Design the link between a valve's 18.9 mm shaft and its piston rod. Datum is the shaft's lower shoulder, and everything below hangs from it. The shaft ends in a plain 10.96 mm tenon, 12 mm long, with a 4 mm cross hole 6.96 mm below the shoulder for a coiled spring pin 18 mm long. Just above the shoulder the shaft has flats 16 mm across and 3.5 mm long, parallel to that hole, and the link's flats must line up with them. The rod's end face is 24.5 mm below the shoulder and has an M16 x 1.5 thread 30 mm deep. An 8 mm nut and a 0.5 mm washer lie on that face. The shaft must be settable 0.5 mm lower and 3 mm higher. At the top of the stroke the joint enters a 20 mm bore. Push is 8,100 N, pull 7,430 N. The fitter needs to hold it with a 16 mm spanner. Room air, 400 a year.

Push and pull take different paths here. The shaft's shoulder pushes on the stud's top face, and the pin only carries the pull. The pin hole lies 7 mm down, 0.04 mm lower than the tenon's, so driving the pin draws the shoulder shut.

The stud is turned from cold-drawn 304 bar with a proof stress of at least 350 MPa, and passivated. The head is 18.9 mm across, so it enters the 20 mm bore, and 15.5 mm long. That leaves 0.5 mm above the nut for the lower setting. Its 11 mm socket is 12.5 mm deep and ends 3 mm above the thread relief, so the hollow and the groove don't weaken the same section.

The thread is 33 mm long, with 24 mm in the rod as set and 21 mm at the highest setting. The weakest solid section is the 13.8 mm relief: 8,100 N over 150 mm² is 54 MPa. The pin's holes are weaker: about 265 MPa in a full pull, as the pin presses on only 3.5 mm of wall on each side. Annealed 304 yields at about 205 MPa, 60 MPa too little, and its holes could stretch. That is why the bar is cold-drawn: its 350 MPa is 1.3 times the load on the holes. Flats 16 mm across run 9.7 mm down from the top.

The part in build123d (millimetres):

```python
"""Coupling stud. It slips onto the shaft's tenon; the cross pin lines up the flats of both."""

from math import cos, radians, sin
from build123d import *

LEAD_IN = 0.5
FINE_PITCH, RELIEF_W, RELIEF_DEPTH = 1.5, 2.5, 1.1
STUD_THREAD_D = 16
SHAFT_NOMINAL = 19
SHAFT_D = SHAFT_NOMINAL - 0.1
SHAFT_FLATS = 16
FLATS_BELOW = 9.7
TENON_D, TENON_L = 11, 12  # plain: the shoulder carries the push, and the cross pin the pull
CROSS_PIN_D = 4  # bears on the wall at 265 MPa in a full pull, hence cold-drawn 304
CROSS_PIN_DROP = 7
STUD_HEAD_L = 15.5  # the shaft can be set 0.5 lower or 3 higher than it stands
STUD_THREAD_L, STUD_SOCKET_DEPTH, STUD_RELIEF_R = 33, TENON_L + 0.5, 1


def half_section(points):
    """The half section of a round piece, from (diameter, z) corners."""
    with BuildSketch(Plane.XZ, mode=Mode.PRIVATE) as section:
        Polygon(*[(d / 2, z) for d, z in points], align=None)
    return section.sketch


def facing(origin, direction):
    """A place whose z axis points along direction."""
    return Location(Plane(origin, z_dir=direction))


def radial(angle, radius, z):
    """A place on a round piece whose z axis points outward."""
    way = Vector(cos(radians(angle)), sin(radians(angle)), 0)
    return facing(way * radius + Vector(0, 0, z), way)


def threaded_end(d, length, shoulder):
    """A fine thread that hangs from a shoulder, from its tip upward."""
    return [(d - 2 * FINE_PITCH, shoulder - length), (d, shoulder - length + FINE_PITCH), (d, shoulder)]


def relief(d, shoulder):
    """The run-out groove of such a thread: root diameter, lower edge, width."""
    return (d - 2 * RELIEF_DEPTH, shoulder - RELIEF_W, RELIEF_W)


def socket(d, mouth, floor, next_d):
    """A chamfered bore from its mouth to a shoulder."""
    inward = LEAD_IN if floor > mouth else -LEAD_IN
    return [(d + 2 * LEAD_IN, mouth), (d, mouth + inward), (d, floor), (next_d, floor)]


STUD_PROFILE = [*threaded_end(STUD_THREAD_D, STUD_THREAD_L, -STUD_HEAD_L), (SHAFT_D - 0.6, -STUD_HEAD_L), (SHAFT_D, 0.3 - STUD_HEAD_L), (SHAFT_D, -0.3), (SHAFT_D - 0.6, 0)]

with BuildPart() as stud:
    revolve(half_section([(0, -STUD_HEAD_L - STUD_THREAD_L), *STUD_PROFILE, *socket(TENON_D, 0, -STUD_SOCKET_DEPTH, 0)]), Axis.Z)
    root, z, width = relief(STUD_THREAD_D, -STUD_HEAD_L)
    with BuildSketch(Plane.XZ):
        with Locations((root / 2, z)):
            RectangleRounded(SHAFT_D, width, STUD_RELIEF_R, align=(Align.MIN, Align.MIN))
    revolve(axis=Axis.Z, mode=Mode.SUBTRACT)
    with PolarLocations(SHAFT_FLATS / 2, 2, start_angle=90):
        Box(SHAFT_D, SHAFT_D, FLATS_BELOW, align=(Align.MIN, Align.CENTER, Align.MAX), mode=Mode.SUBTRACT)
    with Locations(radial(0, 0, -CROSS_PIN_DROP)):
        Hole(CROSS_PIN_D / 2)

result = stud.part
```
